Piston for a turbocharged diesel: bore 140 mm, stroke 152 mm, 1,500 rpm, running every day. Heights are from the pin's axis.

- Peak gas force is about 200 kN.
- At top dead centre the head's flat face is 116 mm up. Compression must be 14.5:1.
- The pin is 50 mm thick and 116 mm long, between circlips. The rod's small end on it is 52 mm wide and 80 mm across.
- Three rings, 3 mm wide and 5.75 mm deep; the lowest scrapes oil.
- A fixed jet sprays oil up inside. At bottom dead centre its pipe ends 61 mm below the axis.
- At full load the skirt is expected to grow 0.25 mm more than the liner, and the crown 0.6 mm, on diameter.
- Piston and rod must lift out through the bore together.
- 300 a year.

A peak of 200 kN in a hot crown calls for forged 2618, an aluminium alloy that keeps its strength when warm. Inside and bowl are forged; the outside is turned.

Compression fixes the crown. The swept 2,340 cm³ needs 2,340 / 13.5 = 173 cm³ left at the top. A crown height of 112.5 mm leaves a 3.5 mm gap, or 54 cm³, and the bowl supplies the other 119. Over 20 mm of metal remains beneath it.

The pin bosses stand 58 mm apart at the axis and closer above, where the load bears. Pressure is 200,000 / (2 × 29 × 50) = 69 MPa.

The outside tapers because the crown grows most: cold play is 0.3 mm at the skirt and 1.1 mm at the top. The ring grooves leave 1 mm behind each ring, and 2.5 mm holes drain the lowest one. The skirt ends 55 mm down, clear of the jet's pipe.

The part in CadQuery (millimetres):

```python
"""Piston."""

import math
import cadquery as cq

WRIST_CLIP_GROOVE, WRIST_CLIP_WIDTH = 53, 2.15  # DIN 472
BORE = 140
WRIST_D, WRIST_L, CROWN, SKIRT = 50, 116, 112.5, 55
RING_Z, PISTON_RING_T = (92, 80, 68), 3
PISTON_PLAY = ((-SKIRT, 0.3), (0, 0.3), (60, 0.5), (CROWN, 1.1))  # on the diameter, cold, at each height; at full load the skirt grows 0.25 more than the liner and the crown 0.6
BOTH = (-1, 1)

SMALL_END_W = 52
RING_GROOVE = (BORE - 13.5, PISTON_RING_T + 0.05)


def turned(profile):
    """Revolves a profile of (radius, height) about the piston's axis."""
    return cq.Workplane("XZ").placeSketch(profile).revolve(360, (0, 0, 0), (0, 1, 0))


def piston_hollow():
    """The inside round the pin's bosses, as forged."""
    r = BORE / 2
    boss_outline = (
        cq.Sketch()
        .polygon([(0, -44), (r, -8), (r, CROWN), (-r, CROWN), (-r, -8), (0, -44)])
        .vertices("<Y")
        .fillet(45)
    )
    small_end_gap = (
        cq.Workplane("XZ")
        .polyline([
            (SMALL_END_W / 2 + 6, -SKIRT),
            (SMALL_END_W / 2 - 2.5, CROWN),
            (-SMALL_END_W / 2 + 2.5, CROWN),
            (-SMALL_END_W / 2 - 6, -SKIRT),
        ])
        .close()
        .extrude(r, both=True)
    )
    bosses = cq.Workplane("YZ").placeSketch(boss_outline).extrude(r, both=True).cut(small_end_gap)

    inside = (
        cq.Sketch()
        .polygon([
            (0, -SKIRT - 5),
            (r - 6, -SKIRT - 5),
            (r - 11, 20),
            (r - 20, CROWN - 40),
            (0, CROWN - 38),
            (0, -SKIRT - 5),
        ])
        .vertices(">>Y[1]")
        .fillet(30)
        .reset()
        .vertices(">>Y[-2]")
        .fillet(14)
    )
    # round the bosses where they meet the wall and the crown, but not along their own lower edges
    return (
        turned(inside)
        .cut(bosses)
        .edges()
        .filter(
            lambda e: e.geomType() not in ("LINE", "CIRCLE")
            and (e.Center().z > 0 or math.hypot(e.Center().x, e.Center().y) > 40)
        )
        .fillet(3)
    )


def piston_bowl():
    """The bowl in the crown."""
    bowl = (
        cq.Sketch()
        .polygon([(0, CROWN + 5), (54, CROWN + 5), (50, CROWN - 19), (0, CROWN - 6.5), (0, CROWN + 5)])
        .vertices("<Y")
        .fillet(10)
    )
    return turned(bowl)  # compression 14.5 to 1


def piston_barrel():
    (skirt, low), *flank = [((BORE - play) / 2, z) for z, play in PISTON_PLAY]
    return (
        cq.Workplane("XZ")
        .polyline([(0, low), (skirt - 0.5, low), (skirt, low + 1), *flank, (0, CROWN)])
        .close()
        .revolve(360, (0, 0, 0), (0, 1, 0))
    )


part = piston_barrel().cut(piston_hollow()).cut(piston_bowl())
part = part.cut(cq.Workplane("YZ").circle(WRIST_D / 2).extrude(BORE, both=True))
for s in BOTH:
    part = part.cut(
        cq.Workplane("YZ")
        .workplane(offset=s * WRIST_L / 2)
        .circle(WRIST_CLIP_GROOVE / 2)
        .extrude(s * WRIST_CLIP_WIDTH)
    )
for z in RING_Z:
    part = part.cut(
        cq.Workplane("XY")
        .workplane(offset=z)
        .circle(BORE / 2 + 1)
        .circle(RING_GROOVE[0] / 2)
        .extrude(RING_GROOVE[1])
    )
# drains behind the oil ring
part = part.cut(
    cq.Workplane("XZ")
    .center(0, RING_Z[-1] + PISTON_RING_T / 2)
    .circle(2.5 / 2)
    .extrude(BORE, both=True)
)

result = part
```
